Needed: 400 a year of the right side plate of a robot's forearm, the one through which the elbow is driven.

Datum: elbow axis (0, 0), u forward, v up, in mm.

- Elbow: a flanged bearing, 16 mm outside and 5 mm wide, pressed in from the outer face.
- Wrist: an 8 mm shaft at (245, -16).
- Drive: a push rod on a 5 mm screw, 42 mm from the elbow at 163 degrees from u. The rod's middle plane lies 4 mm inside the plate's inner face. It pushes or pulls with up to 270 N, at 25 degrees to the line from screw to elbow.
- M3 screws into cross ties at (37, -5) and (181, -5). M3 cover screws at (62, 46.5) and (156, 46.5).
- The upper arm's plate lies 5.5 mm outside the inner face, and the push rod's 1.5 mm screw head must pass it.
- The plate is lifted with every move, so weight counts.

The push rod could drive a separate lever, but a tail on the plate itself saves a joint and its play. The plate is milled from 3 mm 6061-T6, which leaves 1 mm between the rod's screw head and the upper arm.

The tail is the critical place. The rod pulls 5.5 mm beside the plate's middle and bends the tail sideways. Behind the eye, 15 mm wide, that is 270 x cos 25° x 5.5 / (15 x 3² / 6) = 60 MPa, against a yield near 275. From there the tail widens to the elbow's head, of 31 mm radius.

The bearing's seat is 0.01 mm under size for a light press. The tie screws are countersunk to stay clear of the upper arm. Two slots, 83 x 22 mm, take out 28 g. The front edge slopes down to a nose of 17 mm radius round the wrist shaft.

The part in FreeCAD (millimetres):

```python
"""Right forearm plate."""

import math
import FreeCAD as App
import Part
from FreeCAD import Vector

CLEAR = {3: 3.4, 4: 4.5}
SINK = {3: 6.72, 4: 8.96, 5: 11.2}  # heads of ISO 10642
LIGHT_PRESS = 0.01
LEAD = 0.3  # lead-in chamfer
FORE_L, NOSE_DROP = 245, 16
LEVER_R = 42  # from the elbow's axis to the push rod's screw
TAIL_ANGLE = 163  # on the forearm
PIVOT_BEARING = (8, 16, 5, 18, 1.1)  # F688ZZ
PLATE_T = 3
HEAD_R, HEAD_OFFSET, SLOT_W, PLATE_W = 31, 10, 22, 60
FORE_BOTTOM, FORE_EAR, FORE_CORNER, FORE_CHIN, NOSE_R, TAIL_R = -10, 1.5, 224, 216, 17, 7.5
FORE_SLOT_U, FORE_SLOT_L, FORE_SLOT_V = (70, 173), 83, 21
FORE_TIES, FORE_COVER_TIES = ((37, -5), (181, -5)), ((62, 46.5), (156, 46.5))
PIN_D = 5
PIVOT_D = 8


def polar(r, angle, centre=(0, 0)):
    return (centre[0] + r * math.cos(math.radians(angle)), centre[1] + r * math.sin(math.radians(angle)))


def direction(a, b):
    """The angle of the way from a to b, from 0 to 360."""
    return math.degrees(math.atan2(b[1] - a[1], b[0] - a[0])) % 360


def tangents(a, ra, b, rb):
    """The angles at which two circles' common tangents touch them."""
    way = direction(a, b)
    spread = math.degrees(math.acos((ra - rb) / math.dist(a, b)))
    return (way - spread) % 360, (way + spread) % 360


def arc(centre, r, start, end):
    """Start, middle and end of an arc."""
    return [Vector(*polar(r, angle, centre), 0) for angle in (start, (start + end) / 2, end)]


def round_off(corner, r, start, end):
    """The arc from angle start to angle end that rounds a corner of two straight sides."""
    reach = r / math.cos(math.radians((end - start) / 2))
    return arc(polar(-reach, (start + end) / 2, corner), r, start, end)


def plate_from(arcs):
    """Extrudes the closed outline of arcs and the straight lines between them."""
    edges = []
    for previous, points in zip(arcs[-1:] + arcs[:-1], arcs):
        if previous[2].distanceToPoint(points[0]) > 1e-6:
            edges.append(Part.LineSegment(previous[2], points[0]).toShape())
        edges.append(Part.Arc(*points).toShape())
    return Part.Face(Part.Wire(edges)).extrude(Vector(0, 0, PLATE_T))


def through(points, d):
    return [Part.makeCylinder(d / 2, PLATE_T + 2, Vector(x, y, -1)) for x, y in points]


def sink(points, d):
    """90 degree cones that are d wide at the plate's top."""
    return [Part.makeCone(0, d / 2, d / 2, Vector(x, y, PLATE_T - d / 2)) for x, y in points]


def seat(points, d):
    """A reamed or bored hole with its lead-in."""
    return through(points, d) + sink(points, d + 2 * LEAD)


def countersunk(points, m):
    return through(points, CLEAR[m]) + sink(points, SINK[m])


NOSE = (FORE_L, -NOSE_DROP)
TAIL = polar(LEVER_R, TAIL_ANGLE)


def fore_outline():
    top, head = FORE_BOTTOM + PLATE_W, (0, HEAD_OFFSET)
    brow = tangents(NOSE, NOSE_R, (FORE_CORNER, top), 0)[0]
    chin = tangents(NOSE, NOSE_R, (FORE_CHIN, FORE_BOTTOM), 0)[1]
    tail_top, tail_bottom = tangents(head, HEAD_R, TAIL, TAIL_R)

    # centres of the fillets between the head and the straight sides
    throat_r, ear_r = 12, 4.5
    throat_y = FORE_BOTTOM - throat_r
    throat = (math.sqrt((HEAD_R + throat_r) ** 2 - (throat_y - HEAD_OFFSET) ** 2), throat_y)
    ear_x = FORE_EAR - ear_r
    ear = (ear_x, HEAD_OFFSET + math.sqrt((HEAD_R + ear_r) ** 2 - ear_x ** 2))
    to_throat, to_ear = direction(head, throat), direction(head, ear)

    return [
        arc(throat, throat_r, to_throat - 180, 90),
        round_off((FORE_CHIN, FORE_BOTTOM), 12, 90, chin - 180),
        arc(NOSE, NOSE_R, chin - 360, brow),
        round_off((FORE_CORNER, top), 8, brow, 90),
        round_off((FORE_EAR, top), 3, 90, 180),
        arc(ear, ear_r, 0, to_ear - 180),
        arc(head, HEAD_R, to_ear, tail_top),
        arc(TAIL, TAIL_R, tail_top, tail_bottom),
        arc(head, HEAD_R, tail_bottom, to_throat),
    ]


def slot(u):
    reach = (FORE_SLOT_L - SLOT_W) / 2
    return plate_from([
        arc((u + reach, FORE_SLOT_V), SLOT_W / 2, -90, 90),
        arc((u - reach, FORE_SLOT_V), SLOT_W / 2, 90, 270),
    ])


plate = plate_from(fore_outline())
cuts = [slot(u) for u in FORE_SLOT_U]
cuts += countersunk(FORE_TIES, 3)
cuts += through(FORE_COVER_TIES, CLEAR[3])
cuts += seat([(0, 0)], PIVOT_BEARING[1] - LIGHT_PRESS)
cuts += seat([NOSE], PIVOT_D)
cuts += seat([TAIL], PIN_D)
for tool in cuts:
    plate = plate.cut(tool)

result = plate.removeSplitter()
Part.show(result)
```
